- Body of a robot's thumb; must serve both hands. Datum: the knuckle's axis; z toward the palm, x toward the gripped object, y along the knuckle.
- First phalanx: 17 wide, turns 75° on a 3 mm pin at the datum. Its link turns on a 2 mm pin at x = 5.7, z = 4.0.
- Actuator: 12 × 12, centred at x = −8, from z = 10.5 to 50.5. It swings slightly on a 2 mm pin through its 4.4 wide tail at z = 53. Peak thrust 150 N.
- Steel hub that carries the thumb: a tang 12 wide, from x = 1 to 6, enters down to z = 38, with a 2 mm cross pin at x = 3.5, z = 48. The hub's shoulder is at z = 58.
- A cover closes the back from x = −16; screws at y = ±9.5, z = 36.
- Rubber pad, 18 × 30, centred at z = 39 in front.
- 200 a year.

Slots, cradle and cross holes lie in several directions, which printing in PA12 gives at no extra cost. The body is symmetrical about its middle, so one piece serves both hands.

It is 26 wide. A 17.4 slot for the phalanx leaves two cheeks of 4.3 for the knuckle's pin. The actuator lies in a cradle open to the back, with 0.3 at each side, so it goes in before the cover. Its tail pin sits in solid nylon on both sides: 150 N over 2 × 19 mm² is 4 MPa.

The hub's tang has its own slot, 0.1 larger all round for adhesive, and the pin crosses it. Between tang and cradle 2.6 mm of nylon remain.

The front is flat at x = 15 for the pad, and its sides slope back. All pins press into their holes, and the cover's screws cut their own threads in 1.7 mm holes.

The part in build123d (millimetres):

```python
"""Thumb base."""

import math
from types import SimpleNamespace as Sizes
from build123d import *

PIN_PLAY = 0.2
LEAD_IN = 0.5
PILOT = {2.2: 1.7, 2.9: 2.3}
FINGER_W = 17
THUMB = Sizes(x=15, y=29, z=-37, reach=73, neck=15, half=13, lug=6, range=80, tip_angle=28, screws=[(-9.5, 36), (9.5, 36)],
              side=[(-22, 58), (-26, 9), (-15.8, -4), (-8, -4), (-4, -7), (5, -7), (12, 0), (15, 22), (15, 58)])
THUMB_HUB = Sizes(x=1, z=38, pin=(3.5, 48), screws=(-3, 3), screw_l=4)  # steel; where its tang begins in the thumb, the tang's cross pin, and the set screws on the shaft's flat
ROD_X = -8
CRANK = 7
CRANK_ANGLE = 35
KNUCKLE_PIN = 3
LINK_PIN = 2
ACTUATOR = Sizes(w=12, z=(10.5, 50.5), tail=53, rod=4, eye=4.4)
CRADLE = 0.3  # room round a finger's actuator
TAIL_PIN = (ROD_X, ACTUATOR.tail)
THUMB_SPLIT = ROD_X - ACTUATOR.w / 2 - 2  # behind the actuator's swing
GROUND_PIN = (CRANK * math.cos(math.radians(CRANK_ANGLE)), CRANK * math.sin(math.radians(CRANK_ANGLE)))
DOWN = (Align.CENTER, Align.CENTER, Align.MAX)
CENTRE = [(0, 0)]


def level(z):
    return Pos(0, 0, z)


def facing(origin, out, x=None):
    """A place whose z points out of the material."""
    return Plane(origin, x_dir=x or ((0, 1, 0) if out[0] else (1, 0, 0)), z_dir=out).location


def both_sides(half):
    """A whole outline from its half at +x."""
    return [*half, *[(-x, y) for x, y in reversed(half) if x]]


def block(x, y, z, mode=Mode.ADD):
    with Locations((min(x), min(y), min(z))):
        Box(abs(x[1] - x[0]), abs(y[1] - y[0]), abs(z[1] - z[0]), align=Align.MIN, mode=mode)


def drill(face, spots, d, depth):
    with Locations(*[face * Pos(*p) for p in spots]):
        Cylinder(d / 2, depth, align=DOWN, mode=Mode.SUBTRACT)


def outline(points, radius=0, inset=0):
    with BuildSketch() as sketch:
        Polygon(*points, align=None)
        if inset:
            offset(amount=-inset, kind=Kind.INTERSECTION)
        if radius:
            fillet(sketch.vertices(), radius)
    return sketch.sketch


def along_y(sketch, y, mode=Mode.ADD):
    """Extrudes a sketch in x, z from y[0] to y[1]."""
    extrude(Plane.XZ.offset(-y[0]) * sketch, y[1] - y[0], dir=(0, 1, 0), mode=mode)


def along_z(sketch, z, mode=Mode.ADD):
    extrude(Plane.XY.offset(z[0]) * sketch, z[1] - z[0], dir=(0, 0, 1), mode=mode)


ACROSS = facing((0, 0, 0), (0, -1, 0))  # places on this face are given as x, z


def pin_holes(spots, d, half):
    drill(ACROSS * level(half), spots, d, 2 * half)


def digit_room(y):
    """What one digit needs of the piece that carries it: the knuckle's slot, and the cradle of its actuator, open to the back."""
    half, (front, rear) = ACTUATOR.w / 2 + CRADLE, ACTUATOR.z
    with BuildPart() as part:
        along_y(outline([(-25, front + 1), (11, front + 1), (11, 8), (30, 8), (30, -20), (-25, -20)]), (y - FINGER_W / 2 - 0.2, y + FINGER_W / 2 + 0.2))
        block((-25, ROD_X + half), (y - half, y + half), (front, rear + 2 * CRADLE))
        block((-25, ROD_X + 2.5), (y - 2.5, y + 2.5), (0, rear + 10))
    return part.part


def thumb_skin():
    with BuildPart() as part:
        along_y(outline(THUMB.side, 2), (-THUMB.half, THUMB.half))
        along_z(outline(both_sides([(8, -27), (THUMB.half + 0.5, -18), (THUMB.half + 0.5, 10), (7, 19)])).rotate(Axis.Z, -90), (-10, 60), Mode.INTERSECT)
    return part.part


side, split = THUMB.lug + PIN_PLAY / 2, THUMB_SPLIT
with BuildPart() as part:
    add(thumb_skin())
    block((-30, split), (-20, 20), (-20, 70), Mode.SUBTRACT)
    block((THUMB_HUB.x - PIN_PLAY / 2, side), (-side, side), (THUMB_HUB.z - LEAD_IN, THUMB.reach), Mode.SUBTRACT)
    add(digit_room(0), mode=Mode.SUBTRACT)
    pin_holes(CENTRE, KNUCKLE_PIN, 20)
    pin_holes([GROUND_PIN, TAIL_PIN, THUMB_HUB.pin], LINK_PIN, 20)
    drill(facing((split, 0, 0), (-1, 0, 0), (0, -1, 0)), THUMB.screws, PILOT[2.2], 6.5)

result = part.part
```
